A robot joint needs a flange that carries up to 207 N m from its reducer to the next link, in a wet kitchen; 6,000 a year. Measured outward from the reducer's output face (z = 0), the reducer offers an 85 h6 pilot and sixteen M4 threads on 77 mm. The fixed housing is bored 110 mm up to z = 1, where a 0.8 mm chamfer opens the edge to 111.6 mm, then 115 mm to its mouth at z = 6; that wider bore holds a 2.62 mm X-ring (z = 1 to 4) and a 2 mm backing ring of 111.4 mm bore. A 55 x 4 mm shaft seal sits at z = 0 to 4, and a 25 mm cable tube is gripped from z = 5 to 13. The next link butts at z = 18 with a 108 mm spigot, 9.5 mm long and bored 85 mm. It has twelve radial M4 threads 5.5 mm from its face, the first at 15°, and a 3 mm dowel at 7.5°, 2.5 mm from its face.

Everything here must run true to the reducer, so I turn the flange from 6061-T6 and then drill it. An 85 mm socket, 3 mm deep, centres it on the reducer. The web is 8 mm thick; at 207 N m each of the sixteen screws answers for 207 / 0.0385 / 16 = 336 N, taken by friction.

The X-ring runs on a 110.6 mm track, which leaves it (115 - 110.6) / 2 = 2.2 mm and squeezes it about 15% once it is stretched on. A cone down to 108 mm leads the ring onto the track. Next to it, a 111 mm step runs inside the backing ring with a gap of 0.2 mm.

Outside the housing, a 115 mm skirt with a 3.5 mm wall takes the spigot and the countersunk screws. It starts 0.5 mm clear of the mouth, and a notch at its end takes the dowel. A 62 mm boss gives the cable tube its full 8 mm of grip and stays inside the ring of screw heads.

The model, in CadQuery:

```python
"""Large output flange.

Here z runs into the housing, against the brief's: the reducer's output face is at z = -54, and the next link butts at z = -72.
Angles count anticlockwise, seen from the reducer.
"""

import cadquery as cq

port_face, pitch = 68.5, 140.5
mouth = -60
spigot, spigot_length = 108, 9.5
seam_at, seam_screws, seam_first, key_way = 5.5, 12, 15, 7.5
skirt, web, track, boss, tube_grip, gap_ring = 115, 111, 110.6, 62, 8, 2
screw = 4
gear_face, gear = -54, 110
spline, output_circle, output_screws = 85, 77, 16
front_bearing = (45, 55, 6)  # 6709
tube_end = 25
SEAL = 4
GLAND = 3
GLAND_LEAD = 1.2
SEAM_KEY = (3, 6)
KEY_AT = 2.5
BOND = 0.06
LEAD_IN = 0.5
CLEAR = 4.5

skirt_end = port_face - pitch
web_face = skirt_end + spigot_length + 0.5
boss_face = gear_face - SEAL - 1 - tube_grip
gland_floor = mouth + gap_ring + GLAND
seal, rim, step = front_bearing[1], gear_face + 3, mouth - 0.5

# half section of the flange from (diameter, z) corners
profile = [
    (tube_end, boss_face + LEAD_IN), (tube_end + 2 * LEAD_IN, boss_face),
    (boss - 2 * LEAD_IN, boss_face), (boss, boss_face + LEAD_IN),
    (boss, web_face), (spigot, web_face),
    (spigot, skirt_end + 0.3), (spigot + 0.6, skirt_end),
    (skirt, skirt_end), (skirt, step), (web, step), (web, step + gap_ring),
    (track, step + gap_ring + 0.4), (track, gland_floor),
    (gear - 2, gland_floor + GLAND_LEAD),  # leads the joint seal onto its track
    (gear - 2, rim - LEAD_IN), (gear - 2 - 2 * LEAD_IN, rim),
    (spline + 2 * LEAD_IN, rim), (spline, rim - LEAD_IN),
    (spline, gear_face),
    (seal + 2 * LEAD_IN, gear_face), (seal, gear_face - LEAD_IN),
    (seal, gear_face - SEAL), (seal - 4, gear_face - SEAL), (seal - 4, gear_face - SEAL - 1),
    (tube_end + 0.6, gear_face - SEAL - 1), (tube_end, gear_face - SEAL - 1.3),
]
piece = (
    cq.Workplane("XZ")
    .polyline([(d / 2, z) for d, z in profile])
    .close()
    .revolve(360, (0, 0, 0), (0, 1, 0))
)

# the notch for the seam's dowel
notch = (
    cq.Workplane("XY")
    .box(skirt - spigot + 2, SEAM_KEY[0] + BOND, KEY_AT + 2, centered=(True, True, False))
    .translate((skirt / 2, 0, skirt_end))
    .rotate((0, 0, 0), (0, 0, 1), key_way)
)
piece = piece.cut(notch)

# the output screws' holes
output_holes = (
    cq.Workplane("XY", origin=(0, 0, web_face))
    .polarArray(output_circle / 2, 0, 360, output_screws)
    .circle(CLEAR / 2)
    .extrude(gear_face - web_face)
)
piece = piece.cut(output_holes)

# countersunk holes round the skirt; a rubber band covers their screws
sink = 2.24 * screw
mouth_at = skirt / 2 - 0.1
hole_end = mouth_at - (skirt - spigot) / 2 - 0.5
seam_hole = (
    cq.Workplane("XY", origin=(0, 0, skirt_end + seam_at))
    .polyline([
        (mouth_at + 0.3, 0), (mouth_at + 0.3, sink / 2), (mouth_at, sink / 2),
        (mouth_at - (sink - CLEAR) / 2, CLEAR / 2), (hole_end, CLEAR / 2), (hole_end, 0),
    ])
    .close()
    .revolve(360, (0, 0, 0), (1, 0, 0))
)
for k in range(seam_screws):
    piece = piece.cut(seam_hole.rotate((0, 0, 0), (0, 0, 1), seam_first + 360 * k / seam_screws))

result = piece
```
